In a micro servo the steel can of the motor stands right on the circuit board. Something must keep the can off the copper, at 100,000 servos a year.

Datum: the motor's axis on the board's upper face, x along the board.

- Can: 10 mm round, with flats 8 mm apart facing ±x.
- Board: 8.4 mm wide, x = -14.9 to 3.1, with its corners chamfered 1 mm at 45°. The nearest soldered joint on the -x side is 1 mm from the can; cover it no further than that.
- Two motor tags, 0.6 × 0.2 mm, pass down through the board at y = ±3 and are soldered underneath.
- The cover round the board has walls at y = ±5.1 and x = 4.6, and posts of 1.35 mm radius at (4.3, ±4.8).
- At most 0.2 mm may be added between can and board.
- 6 V; the motor gets warm. It must stay in place while the board is fitted.

At 6 V almost any film insulates, so handling and room decide. Self-adhesive polyester tape, 0.1 mm thick, uses half the height allowed, stands the motor's warmth and stays on the board during assembly. A steel-rule die cuts it in one stroke.

The film is 8.8 × 8.6 mm. It starts at x = -4.6, 0.6 mm past the can, and so stays 0.4 mm short of the nearest joint. At the other end it runs to x = 4.2, past both board and can. It is 0.1 mm wider than the board on each side, so no copper edge is left bare under the can.

The corners toward the posts have a 2.5 mm radius, which clears them by about 0.1 mm; the other two have 1 mm.

Two 1 mm holes at y = ±3 let the tags through with room for a slightly misplaced film.

CAD program (CadQuery, mm):

```python
"""Insulating film. Covers all the board under the motor's can, and a margin beyond; the origin is on the motor's axis."""

import cadquery as cq

MOTOR_FLATS = 8
TAG_PITCH = 6
FILM_LENGTH, FILM_WIDTH, FILM_THICK, FILM_HOLE_D = 8.8, 8.6, 0.1, 1
FILM_MARGIN, FILM_CORNER_RS = 0.6, (1, 2.5)  # beyond the can toward -x; radii at that end and at the other
FILM_START = -MOTOR_FLATS / 2 - FILM_MARGIN

film = (
    cq.Workplane("XY")
    .box(FILM_LENGTH, FILM_WIDTH, FILM_THICK, centered=(False, True, False))
    .translate((FILM_START, 0, 0))
)
for end, radius in zip(("<X", ">X"), FILM_CORNER_RS):
    film = film.edges("|Z").edges(end).fillet(radius)

holes = (
    cq.Workplane("XY")
    .pushPoints([(0, -TAG_PITCH / 2), (0, TAG_PITCH / 2)])
    .circle(FILM_HOLE_D / 2)
    .extrude(FILM_THICK)
)

result = film.cut(holes)
```
